Two 5 mm zinc balls have to be joined so that one pulls and pushes the other. Their centres lie in one plane, 54.8 mm apart. Each stands on a 3.2 mm neck that comes from the front.

One ball is on a crank that turns 40°. The other is on a slide that travels about 5 mm, on a lever that swings 20°. The joints must therefore turn freely and allow a few degrees of tilt.

A pin's head, 8.6 across, lies under the line between the balls, 12 mm from the slide's ball. Its face is 2.8 mm in front of the plane of the centres.

Normal forces are a few newtons. If the slide is frozen and the key forced, expect 85 N either way. The link must go on by hand from behind, with no loose parts. Greased, outdoors, -40 to +80 °C. Make 50,000 a year.

Snapping over the balls saves every fastener, and acetal is springy and slides well on zinc. The link is one injection moulding.

Each socket is 5.14 mm inside, with a 4.3 mm mouth, so two lips hold the 5 mm ball by 0.35 a side. A slit reaches 10 mm from each ball's centre into the stem and lets the lips spread. A window behind the lips lets a blade of the mould form them without an undercut.

The stem is an H, 5.6 wide and 4.4 deep, centred near the balls because it pushes as well as pulls. Its second moment of area is about 26 mm⁴ the weaker way, so at room temperature it buckles at π² x 2,700 x 26 / 54.8² = 230 N, against 85 N. At 80 °C acetal's modulus falls from 2,700 to about 1,200 N/mm², and the stem buckles at about 100 N. Ice never meets that heat, and in frost acetal is stiffer than at room temperature. If dirt jams the slide on a hot day, 100 N is still above 85 N, but with little to spare. Flanges of 1.8 and a web of 1.6 keep the walls even for moulding.

The front face lies 2.2 mm in front of the ball centres, which clears the pin's head by 0.6.

The model, in CadQuery:

```python
"""Link. Built from the crank's ball along X; its sockets snap over 5 mm balls.

Y runs from front to back, and the plane of the balls' centres is at Y = 53.8, not at 0.
"""

from math import cos, hypot, radians, sin, tan
import cadquery as cq

DRAFT = 1
PLAY = 0.1
PIVOT = 46
CRANK_R = 7.7
CRANK_ANGLE = 62
BALL_Y = 53.8
SOCKET_R, SOCKET_FRONT, SOCKET_BACK, SOCKET_MOUTH = 4.6, 51.6, 57, 4.3
SOCKET_D, LIP_BACK, LIP_LEAD, LIP_WINDOW, SLIT_L = 5.14, 52.45, 0.5, (3.2, 5.5), 10
STEM_W, STEM_BACK = 5.6, 56
STEM_FLANGE, STEM_WEB = 1.8, 1.6
STUD_X = 12


def polar(r, angle):
    return r * cos(radians(angle)), r * sin(radians(angle))


CRANK = polar(CRANK_R, CRANK_ANGLE)
LINK_L = hypot(PIVOT + STUD_X - CRANK[0], CRANK[1])


def extruded(start, end, x0, x1, width, taper=DRAFT):
    """A rectangle from x0 to x1 at depth start, extruded to depth end with draft."""
    length = abs(x1 - x0)
    growth = -2 * abs(end - start) * tan(radians(taper))
    return (
        cq.Workplane("XZ", origin=((x0 + x1) / 2, start, 0))
        .rect(length, width)
        .workplane(offset=start - end)
        .rect(length + growth, width + growth)
        .loft(ruled=True)
    )


def revolved(points, x):
    """A profile of (radius, depth) revolved about an axis along Y."""
    return cq.Workplane("XY", origin=(x, 0, 0)).polyline(points).close().revolve(360, (0, 0, 0), (0, 1, 0))


def lip_window(x):
    """Behind a socket's two lips: it lets the mould form them without an undercut."""
    length, width = LIP_WINDOW
    return extruded(LIP_BACK, SOCKET_BACK, x - length / 2, x + length / 2, width, -DRAFT)


slit = STEM_W - 2 * STEM_FLANGE

# The stem is an H on the line of the balls, since it pushes too
link = extruded(STEM_BACK, SOCKET_FRONT, 0, LINK_L, STEM_W)
for side, face in ((-1, SOCKET_FRONT), (1, STEM_BACK)):
    link = link.cut(extruded(BALL_Y + side * STEM_WEB / 2, face, 0, LINK_L, slit, -DRAFT))

for x, way in ((0, 1), (LINK_L, -1)):
    link = link.union(revolved([(0, SOCKET_FRONT), (SOCKET_R - 1, SOCKET_FRONT), (SOCKET_R - 0.1, SOCKET_FRONT + 1.2),
                                (SOCKET_R, STEM_BACK), (SOCKET_R - 0.8, SOCKET_BACK), (0, SOCKET_BACK)], x))
    ball = cq.Workplane("XZ", origin=(x, BALL_Y, 0))
    link = link.cut(ball.sphere(SOCKET_D / 2, angle1=-90, angle2=0))
    mouth = (
        ball.circle(SOCKET_D / 2).extrude(BALL_Y - SOCKET_FRONT)
        .intersect(ball.rect(2 * SOCKET_R, SOCKET_MOUTH).extrude(BALL_Y - SOCKET_FRONT))
    )
    link = link.cut(mouth)
    link = link.cut(revolved([(0, SOCKET_FRONT), (SOCKET_MOUTH / 2 + LIP_LEAD, SOCKET_FRONT),
                              (SOCKET_MOUTH / 2 - PLAY, SOCKET_FRONT + LIP_LEAD + PLAY),
                              (0, SOCKET_FRONT + LIP_LEAD + PLAY)], x))
    # The window, and a slit into the stem that lets the lips spring over the ball
    link = link.cut(lip_window(x))
    link = link.cut(extruded(SOCKET_BACK, SOCKET_FRONT, x, x + way * SLIT_L, slit - 0.4, -DRAFT))

result = link
```
